Please design the post that holds a quadcopter's propeller guard at its distance below the frame. Each craft has five, so we need 5,000 a year.

Put the datum on the post's axis at its lower seat, z = 0. The upper seat is at z = 10.5. Both seats are flat plastic. An M2 screw comes in along the axis from each end: up to 4.1 mm deep from below, up to 4.0 mm from above. Each is tightened to about 100 N.

When the nose hits something, a post takes about 3.3 N sideways at one seat while the other is held. The guard's lip passes 3.3 mm from the axis, up to z = 0.8. The post at the tail also stands in a printed sleeve of 3.8 mm bore, up to z = 3. Beside another post lies a capacitor, whose round side comes to 1.85 mm from the axis at z = 7.35. Mass counts, since the craft weighs under 100 g. Customers undo these screws for repairs, so the threads must last.

Threads that are undone again and again want metal, and the mass wants a light one: aluminium 6061-T6, turned from bar, tapped from both ends and anodised.

The length is the 10.5 mm between the seats. A diameter of 3.5 mm leaves 0.75 mm of wall round the M2 bore and keeps 1.5 mm from the guard's lip. In the tail's sleeve it has 0.15 mm all round, and beside the capacitor only 0.1 mm, so it can't grow unless the sleeve does and the capacitor moves away. One post weighs about 0.2 g.

Strength isn't critical. With both ends held square, 3.3 N × 5.25 mm on a section modulus of 3.76 mm³ gives 5 MPa. The screws' 100 N over 6.5 mm² adds 15 MPa.

The bore runs right through. Tapped halfway from each end, its threads needn't meet in phase, and the deepest screw stops at 4.1 mm, short of the middle at 5.25. The outer edges have a 0.15 mm chamfer. The bore's mouths are drawn sharp: they must be countersunk to 2.2 mm before tapping, so that the screws start cleanly and no burr stands on the seats.

The model, in FreeCAD:

```python
"""Post."""

import FreeCAD as App
import Part
from FreeCAD import Vector

UNDER_Z = 23.5
M2 = 2
WEB_Z = 13
POST_D, POST_L = 3.5, UNDER_Z - WEB_Z
length = POST_L

part = Part.makeCylinder(POST_D / 2, length)
part = part.makeChamfer(0.15, [e for e in part.Edges if isinstance(e.Curve, Part.Circle)])
part = part.cut(Part.makeCylinder(M2 / 2, length + 2, Vector(0, 0, -1)))

result = part
Part.show(result)
```
